The outer segment of a robot's middle finger. A tendon bends it, a spring straightens it. Datum: the knuckle pin's axis, which is y; the finger points to −z, its palm side is −x.

- Pin: 3 × 14 mm, knurled at one end, fixed in this segment.
- The inner segment ends in a tongue, 8.6 mm wide and rounded to 5.9 mm about the pin. A square corner on its back reaches z = −6.2 and is to stop this segment when straight. It bends 80°.
- Spring: 3.7 mm wide coil on the pin; its leg of 0.6 mm wire lies at x = 3 and reaches z = −10.5.
- Tendon: 0.5 mm cord at x = −4, knotted in this segment, up to 100 N.
- The fingertip ends 38 to 48 mm from the pin and touches visitors' hands.
- 200 a year.

Fork, spring slot, tendon hole and knot pocket cross inside a 14 mm square finger. Printed in PA12 powder they cost nothing extra, and the nylon is tough and can be dyed black through the surface.

The fork is 9 mm wide, which leaves a cheek of 2.5 mm on each side for the pin. A pull of 100 N presses on them with 100 / (2 × 3 × 2.5) = 7 MPa. The fork's floor is flat at z = −6.25, so the tongue's square corner meets it when the finger is straight. The end round the pin is rounded to 7.1 mm, to turn freely.

A 4.2 mm slot takes the spring's leg, which leans on its floor at x = 3.3. The tendon runs on through a 1.8 mm hole to a 4 mm pocket that opens to the palm side. A plain knot in 0.5 mm cord is only about 1.5 mm thick, and would slip through the 1.8 mm hole. So the cord is tied round a steel pin of 2 × 4 mm, which lies lengthwise in the pocket and across the hole; it presses on the nylon with 100 / (2 × (4 − 1.8)) = 23 MPa, about half of PA12's strength. The 3.5 mm of nylon above the pin is sheared along its two sides with 100 / (2 × 4 × 3.5) = 3.6 MPa. The pocket is 5 mm deep: on its floor, the pin has its middle at the hole and its outer end 1 mm below the skin. A drop of glue keeps it there when the cord is slack.

The segment ends 43 mm from the pin, and its last 14 mm taper to a tip with 3 mm rounding.

The model, in build123d:

```python
"""Long fingertip."""

from collections import namedtuple
from build123d import *

FINGER_W, TONGUE_R, FORK_W, SLOT_W, FINGER_GAP, PIN_D = 14, 6.2, 9, 4.2, 9, 3
LONG_TIP = 43
PITCHES = {2: 0.4, 2.5: 0.45, 3: 0.5, 4: 0.7, 5: 0.8, 6: 1}
WIRE_D = 0.6
COIL_R = 3
LEG = 10.5


def slab(x, y, z):
    """A box between the given pairs of coordinates."""
    return Solid.make_box(*(abs(b - a) for a, b in (x, y, z)), Plane((min(x), min(y), min(z))))


X, Y, Z = Vector(1, 0, 0), Vector(0, 1, 0), Vector(0, 0, 1)
CUT, KEEP = Mode.SUBTRACT, Mode.INTERSECT
Drill = namedtuple("Drill", "at way d depth kind", defaults=["through"])  # kind: through, fit (drilled to size), flat, blind, ream, tap, blind tap, sunk


def rod(at, way, d, length):
    return Solid.make_cylinder(d / 2, length, Plane(at, z_dir=way))


def drill(holes):
    """Cuts holes into the part that is being built. A blind thread is drilled two and a half pitches deeper."""
    tools = []
    for at, way, d, depth, kind in holes:
        at, way = Vector(at), Vector(way)
        tools.append(rod(at, way, d, depth))
        if kind == "blind tap":
            d, depth = d - PITCHES[d], depth + 2.5 * PITCHES[d]
            tools.append(rod(at, way, d, depth))
        if kind.startswith("blind"):
            tools.append(Solid.make_cone(d / 2, 0, 0.3 * d, Plane(at + way * depth, z_dir=way)))
        if kind == "sunk":
            tools.append(Solid.make_cone(d, d / 2, d / 2, Plane(at, z_dir=way)))
    add(tools, mode=CUT)


TENDON_X, LEG_FLOOR, SLOT_END = -4, COIL_R + WIRE_D / 2, LEG + 1


def tongue(place):
    """Adds the tongue that the next segment turns on, at those axes. Its square corner stops that segment when it is straight."""
    half = FORK_W / 2 - 0.2
    add([place * s for s in (rod((0, -half, 0), Y, 2 * TONGUE_R - 0.6, 2 * half), slab((-TONGUE_R, TONGUE_R), (-half, half), (0, FINGER_GAP + 2)), slab((TONGUE_R / 2, TONGUE_R), (-half, half), (-TONGUE_R, 0)))])
    add([place * s for s in (slab((-10, LEG_FLOOR), (-SLOT_W / 2, SLOT_W / 2), (0, SLOT_END)), slab((-10, LEG_FLOOR + 0.5), (-SLOT_W / 2, SLOT_W / 2), (-8, 3)),
                             rod((0, -10, 0), Y, PIN_D + 0.35, 20))], mode=CUT)


length = LONG_TIP
tip = True

half = FINGER_W / 2
with BuildPart() as bone:
    with BuildSketch(Plane.XY.offset(half)):
        RectangleRounded(FINGER_W, FINGER_W, 4)
    extrude(amount=-half - (length - 14 if tip else length - FINGER_GAP))
    if tip:
        for z, thick, wide, corner in ((14, FINGER_W, FINGER_W, 4), (0, FINGER_W - 3.5, FINGER_W - 2, 4)):
            with BuildSketch(Plane.XY.offset(z - length)):
                RectangleRounded(thick, wide, corner)
        loft()
    fillet(bone.edges().group_by(Axis.Z)[0], 3 if tip else 1.5)
    with BuildSketch(Plane.XZ):
        Circle(half + 0.1)
        Rectangle(30, 60, align=(Align.CENTER, Align.MAX))
    extrude(amount=10, both=True, mode=KEEP)
    if not tip:
        tongue(Pos(0, 0, -length))
    add([slab((-10, 10), (-FORK_W / 2, FORK_W / 2), (-TONGUE_R - 0.05, 10)), slab((-10, LEG_FLOOR), (-SLOT_W / 2, SLOT_W / 2), (-SLOT_END, 0))], mode=CUT)
    drill([Drill((0, -10, 0), Y, PIN_D, 20), Drill((TENDON_X, 0, 0), -Z, 1.8, SLOT_END + 6 if tip else length - 8)]
          + [Drill((-10, 0, -SLOT_END - 5.5), X, 4, 8)] * tip)  # a pocket for the tendon's knot, which is tied round a steel pin of 2 x 4

result = bone.part
```
